A motor controller sits on each side of a drone's arm, below a rotor whose air blows straight down past it. The same housing serves both sides. Datum: the axis of the arm tube, which is nearly level and 50 mm in diameter.

- Board: 123 by 50 mm, 1.6 mm thick. Its flat back is cooled through a pad of 88 by 48 by 1 mm. Parts on its front are up to 14 mm high. It gives off about 30 W.
- The board's last 15 mm carries the cables and must stick out into the motor pod. The housing may enter the pod's neck by 13 mm; the neck is 62 mm high inside and reaches 56 mm out.
- A lamp on the board's back, 6 mm from its other end, must shine outward through a lens of 18 by 54 mm.
- A plastic lid closes the side toward the tube, 28.5 mm from the axis. It is glued on, and a dam on it closes the pod end below the board. The board is then potted.
- The two housings hold each other on the tube with M4 × 70 screws.
- Up to 40 °C, rain and spray.
- 240,000 a year.

The housing is the heat sink, so it is aluminium, and 240,000 a year make it a die casting. It measures 112 by 58 mm, with 2.5 mm walls and roof; the board lies against the roof through its pad.

Thirteen fins, 9.5 mm high, stand on the outside. They run vertically, with the rotor's air. Fins and roof make about 0.018 m². At an assumed 40 W/m²K, 30 W heats them by some 42 K, about 82 °C on the hottest day; this needs a test. The fins stop before the part that enters the pod.

That end is open, so the board passes through. The lid's dam holds the potting, which keeps rain and spray off the parts inside; the cable joints lie outside it and need varnish once they are soldered. A window of 8 by 26 mm lets the lamp out, and the fins leave room for its lens.

Four ears, 6 mm thick, take the screws. Two are plain and two tapped M4, on opposite sides, so a second housing turned over always brings a thread to a plain hole.

CAD program (CadQuery, mm):

```python
"""Controller housing. x runs along the arm tube's axis toward the pod, y is vertical, and z points sideways out from that axis."""

import math
import cadquery as cq


def sin(degrees):
    return math.sin(math.radians(degrees))


def cos(degrees):
    return math.cos(math.radians(degrees))


def mirrored(*points):
    """Each point, and its twin on the other side of x = 0."""
    return [(side * p[0], *p[1:]) for p in points for side in (1, -1)]


SHUT_OFF = 3  # lean of the edges along which a mould's cavity shuts on its core
ESC_LONG = 99
ESC_WIDE = 58
ESC_RIM = 28.5
ESC_FLOOR = 46
ESC_TOP = 48.5
ESC_FINS = 58
ESC_EARS, ESC_EAR_HIGH = mirrored((30, 33.5), (30, -33.5)), 6
ESC_NOSE = 13  # the housing reaches so far into the pod, with the capacitors
LENS_X = -39


def oblong(wide, high, r=0, at=((0, 0),)):
    sketch = cq.Sketch().push(at).rect(wide, high).reset()
    return sketch.vertices().fillet(r).reset() if r else sketch


def pad(sketch, start, stop, draft=0):
    """Extrudes a sketch from start to stop along z; it narrows by draft on the way."""
    return cq.Workplane("XY", origin=(0, 0, start)).placeSketch(sketch).extrude(stop - start, taper=draft)


def controller_plan(wall=0, r=4):
    return oblong(ESC_LONG + ESC_NOSE - 2 * wall, ESC_WIDE - 2 * wall, r, [(ESC_NOSE / 2, 0)])


def controller_skin():
    end = cq.Plane(
        origin=(ESC_LONG / 2 + ESC_NOSE - 0.4, 0, ESC_RIM),
        xDir=(0, 1, 0),
        normal=(cos(SHUT_OFF), 0, sin(SHUT_OFF)),
    )
    beyond = cq.Workplane(end).rect(2 * ESC_WIDE, 2 * ESC_WIDE).extrude(10)
    return pad(controller_plan(), ESC_RIM, ESC_TOP, 1.5).cut(beyond)


def blank_controller_housing():
    ears = oblong(10, 2 * ESC_EARS[0][1] + 10, 4.9, mirrored((ESC_EARS[0][0], 0)))
    fins = oblong(2.6, ESC_WIDE - 3, 1, [(-26 + 5.9 * k, 0) for k in range(13)])
    mouth = oblong(20, ESC_WIDE - 5, 0, [(ESC_LONG / 2 + ESC_NOSE, 0)])
    return (
        controller_skin()
        .union(pad(ears, ESC_RIM, ESC_RIM + ESC_EAR_HIGH, 2))
        .union(pad(fins, ESC_TOP, ESC_FINS, 3))
        .cut(pad(controller_plan(2.5, 2), ESC_RIM, ESC_FLOOR, 2.3))
        .cut(pad(mouth, ESC_RIM, ESC_FLOOR, 2.3))  # the board's tab passes into the pod
        .cut(pad(oblong(8, 26, 2, [(LENS_X, 0)]), ESC_FLOOR, ESC_TOP, 5))
    )


def bores_controller_housing():
    """The two housings of an arm are screwed to each other: each has two plain ears and two tapped ones."""
    rim = cq.Workplane("XY", origin=(0, 0, ESC_RIM))
    plain = rim.pushPoints([p for p in ESC_EARS if p[1] > 0]).circle(4.5 / 2).extrude(ESC_EAR_HIGH)
    tapped = rim.pushPoints([p for p in ESC_EARS if p[1] < 0]).circle(4 / 2).extrude(ESC_EAR_HIGH)
    return plain.add(tapped).combine()


result = blank_controller_housing().cut(bores_controller_housing())
```
